- The rear half of a humanoid's head, removed to reach the wiring and the screws that hold the face.
- Datum: centre of the neck's top; y backward, z up.
- The two halves part at y = 18, and the front one stops 0.45 mm short of that plane, at y = 17.55. There the head's half width is 47.5 mm at z = 0 and 66 at z = 80, and the crown is at z = 168.
- The back of the head should reach about y = 60 at z = 0 and y = 90 at z = 80.
- The head frame offers four posts that end at y = 36, with M3 threads along y: at x = ±23, z = 13 and x = ±22, z = 104.
- Handling loads and light knocks only. Indoors, under stage lights.
- 300 a year.

A deep, smooth bowl that comes off often suits a moulding. PC-ABS is tough enough for knocks, and moulded in colour it needs no paint. The wall is 2.2 mm, and the shell draws off straight backward, with its flanks leaning by 1.5°.

The posts end far inside the skin, so each screw gets a well that reaches down to its post. The wells are 6.6 mm wide at the foot and widen outward by 0.9° a side for the mould. A 5.7 mm button head passes down to a 2 mm floor that bears directly on the post. The screws therefore clamp the floor and don't bend the shell.

The edge stops 0.45 mm short of the parting plane, half of an even seam with the front. A band up the middle is raised by 0.8 mm, and three slots, 40 mm wide and 3 mm high, have their lower edges at z = 48, 57 and 66.

The part in CadQuery (millimetres):

```python
"""Skull back."""

import math
import cadquery as cq

CLEAR = {3: 3.4}
SEAM = 0.9  # between two covers
DRAFT = 0.9  # of a moulded cover's edges and wells
WELL, WELL_FLOOR, WELL_WALL = 6.6, 2, 1.7
PARTING = SEAM / 2
WALL = 2.2

# Rows of the head's skin, symmetric from left to right:
# (place, half width, front, back, fullness of the back, fullness of the front)
HEAD_ROWS = [
    (-34, 42, -70, 52, 2.6, 2.6),
    (0, 47.5, -77, 60, 2.6, 2.6),
    (17, 53, -80, 68, 2.4, 2.4),
    (32, 59, -82, 76, 2.4, 2.4),
    (47, 63, -84, 83, 2.4, 2.4),
    (80, 66, -85, 90, 2.2, 2.4),
    (168, 66.5, -81, 86, 2.2, 2.4),
]
HEAD_MID, HEAD_DRAFT, HEAD_DOME = 18, 1.5, 70
SKULL_POSTS = ((23, 13), (22, 104))


def both(*half):
    """A symmetric outline from the corners of one half."""
    return (*half, *((-p[0], *p[1:]) for p in half[::-1]))


def near(rows):
    """The rows before and after each row."""
    return [(rows[max(k - 1, 0)], rows[min(k + 1, len(rows) - 1)]) for k in range(len(rows))]


def section(row, slope):
    """The outline across Z at a row. Fullness 2 is an ellipse, 3 full, 6 nearly square. Both halves lean in from the middle by slope, the draft."""
    z, half, front, back, n_back, n_front = row
    edges = []
    for high, power in ((back - HEAD_MID, n_back), (front - HEAD_MID, n_front)):
        lean = min(slope * abs(high), 0.6 * half)
        fine = []
        for k in range(401):
            t = k * math.pi / 400
            rise = abs(math.sin(t)) ** (2 / power) if 0 < k < 400 else 0
            across = math.copysign(abs(math.cos(t)) ** (2 / power), math.cos(t))
            fine.append(((half - lean * rise) * across, HEAD_MID + high * rise))
        run = [0]
        for a, b in zip(fine, fine[1:]):
            run.append(run[-1] + math.dist(a, b))
        points = [fine[0]]
        for k in range(1, 12):
            s = run[-1] * k / 12
            i = sum(v <= s for v in run) - 1
            t = (s - run[i]) / (run[i + 1] - run[i])
            points.append(tuple(u + (v - u) * t for u, v in zip(fine[i], fine[i + 1])))
        points.append(fine[-1])
        ways = [cq.Vector(-lean, way * high, 0).normalized() * (run[-1] / 12) for way in (1, -1)]
        edges.append(
            cq.Edge.makeSpline(
                [cq.Vector(x, y, z) for x, y in points],
                tangents=ways,
                parameters=[float(k) for k in range(13)],
                scale=False,
            )
        )
    return cq.Wire.assembleEdges(edges)


def dome(last, depth):
    """Rows that close the upper end."""
    top, high = last[0] - depth, HEAD_DOME - depth
    return [
        (
            top - high * (1 - math.sqrt(1 - f * f)),
            last[1] * f,
            HEAD_MID + (last[2] - HEAD_MID) * f,
            HEAD_MID + (last[3] - HEAD_MID) * f,
            *last[4:],
        )
        for f in (1, 0.99, 0.97, 0.93, 0.87, 0.8, 0.7, 0.6, 0.5, 0.4, 0.3, 0.2, 0.12)
    ]


def even(rows, least):
    """Rows at even steps, on curves that pass through the given ones and never overshoot them: a loft through uneven sections bulges."""
    steps = [math.hypot(b[0] - a[0], max(abs(v - u) for u, v in zip(a[1:4], b[1:4]))) for a, b in zip(rows, rows[1:])]
    rates = [[(v - u) / h for u, v in zip(a, b)] for a, b, h in zip(rows, rows[1:], steps)]
    slopes = [
        rates[0],
        *([2 * p * q / (p + q) if p * q > 0 else 0 for p, q in zip(a, b)] for a, b in zip(rates, rates[1:])),
        rates[-1],
    ]
    out, count = [], max(min(round(sum(steps) / 18), 26), least)
    for i in range(count):
        s, k = i * sum(steps) / (count - 1), 0
        while k < len(steps) - 1 and s > steps[k]:
            s, k = s - steps[k], k + 1
        t, h = s / steps[k], steps[k]
        out.append(
            tuple(
                (1 + 2 * t) * (1 - t) ** 2 * a + t * (1 - t) ** 2 * h * p + t * t * (3 - 2 * t) * b + t * t * (t - 1) * h * q
                for a, b, p, q in zip(rows[k], rows[k + 1], slopes[k], slopes[k + 1])
            )
        )
    return out


def laid(depth):
    """The rows that lie so deep under the skin, with their rounded end."""
    rows = []
    for r, (a, b) in zip(HEAD_ROWS, near(HEAD_ROWS)):
        sides = [
            r[i] + way * depth * math.hypot(1, (b[i] - a[i]) / (b[0] - a[0]))
            for i, way in ((1, -1), (2, 1), (3, -1))
        ]
        rows.append((r[0], *sides, *r[4:]))
    return even(rows[:-1] + dome(rows[-1], depth), 10)


def hull(depth=0):
    """The solid whose surface lies so deep under the skin."""
    rows = laid(depth)
    steep = [min(math.hypot(1, abs(b[1] - a[1]) / (b[0] - a[0])), 4) for a, b in near(rows)]
    wires = [section(r, math.tan(math.radians(HEAD_DRAFT)) * s) for r, s in zip(rows, steep)]
    return cq.Workplane(obj=cq.Solid.makeLoft(wires))


def height(across, along):
    """How far the back of the skin stands off the widest line; 0 beyond the outline."""
    rows = laid(0)
    k = sum(r[0] <= along for r in rows)
    if not 0 < k < len(rows):
        return 0
    a, b = rows[k - 1], rows[k]
    t = (along - a[0]) / (b[0] - a[0])
    half, back = a[1] + (b[1] - a[1]) * t, a[3] + (b[3] - a[3]) * t
    n, out = a[4], min(abs(across) / half, 1)
    return abs(back - HEAD_MID) * (1 - out**n) ** (1 / n)


def stencil(outline, inset=SEAM / 2, sense=1, parting=PARTING):
    """The room over an outline of (x, z), from the cover's parting outward. Its sides lean as the dies need; sense -1 is a window. A third number at a corner rounds it."""
    up = cq.Vector(0, 1, 0)
    flat = [cq.Vector(p[0], 0, p[1]) for p in outline]
    count = len(flat)
    turn = math.copysign(1, sum(a.cross(b).y for a, b in zip(flat, flat[1:] + flat[:1])))
    legs = [flat[(k + 1) % count] - flat[k] for k in range(count)]
    inward = [up.cross(leg).normalized() * (turn * sense) for leg in legs]
    highs = [height(p.x, p.z) for p in flat]
    cuts = [[min(p[2] / legs[j].Length, 0.5) if len(p) > 2 else 0 for j in (k - 1, k)] for k, p in enumerate(outline)]
    reach = max(abs(r[3] - HEAD_MID) for r in HEAD_ROWS) + 8
    rims = []
    for level in (parting - (sense < 0), reach):
        corners = []
        for k, p in enumerate(flat):
            mitre = (inward[k - 1] + inward[k]) * (1 / (1 + inward[k - 1].dot(inward[k])))
            lean = math.tan(math.radians(DRAFT)) * (level - highs[k])
            corners.append(p + mitre * (inset + lean) + up * (HEAD_MID + level))
        ends = [
            [corners[k] + (corners[j % count] - corners[k]) * cut for j, cut in zip((k - 1, k + 1), cuts[k])]
            for k in range(count)
        ]
        edges = []
        for k in range(count):
            if cuts[k][0]:
                edges.append(cq.Edge.makeBezier([ends[k][0], corners[k], ends[k][1]]))
            if cuts[k][1] + cuts[(k + 1) % count][0] < 0.999:
                edges.append(cq.Edge.makeLine(ends[k][1], ends[(k + 1) % count][0]))
        rims.append(edges)
    sides = [cq.Face.makeRuledSurface(a, b) for a, b in zip(*rims)]
    caps = [cq.Face.makeFromWires(cq.Wire.assembleEdges(edges)) for edges in rims]
    return cq.Workplane(obj=cq.Solid.makeSolid(cq.Shell.makeShell(sides + caps)).fix())


def taper(x, y, z, d, length=110):
    """A drafted post or well that widens toward the back."""
    return cq.Solid.makeCone(
        d / 2, d / 2 + length * math.tan(math.radians(DRAFT)), length, cq.Vector(x, y, z), cq.Vector(0, 1, 0)
    )


OUTLINE = both((80, 180), (80, 12), (44, 4, 10), (25, -6, 20))
PAD_HIGH, PAD = 0.8, both((34, 180), (40, 120, 30), (32, 30, 10))
WINDOWS = [both((20, z + 3, 1.5), (20, z, 1.5)) for z in (48, 57, 66)]
WELLS = [(s * x, 36, z) for x, z in SKULL_POSTS for s in (1, -1)]

# A cover as if it were solid: skin and raised panel, trimmed to its outline, with windows and screw wells
form = (
    hull()
    .union(hull(-PAD_HIGH).intersect(stencil(PAD, 0, parting=PARTING - 2)))
    .intersect(stencil(OUTLINE))
)
for window in WINDOWS:
    form = form.cut(stencil(window, 0, -1))
for x, y, z in WELLS:
    form = form.cut(cq.Workplane(obj=taper(x, y + WELL_FLOOR, z, WELL)))
    form = form.cut(
        cq.Workplane(
            obj=cq.Solid.makeCylinder(CLEAR[3] / 2, WELL_FLOOR + 1, cq.Vector(x, y - 0.5, z), cq.Vector(0, 1, 0))
        )
    )

# The room under a cover, less the bosses of its wells
room = hull(WALL)
for x, y, z in WELLS:
    room = room.cut(cq.Workplane(obj=taper(x, y, z, WELL + 2 * WELL_WALL)))

result = form.cut(room)
```
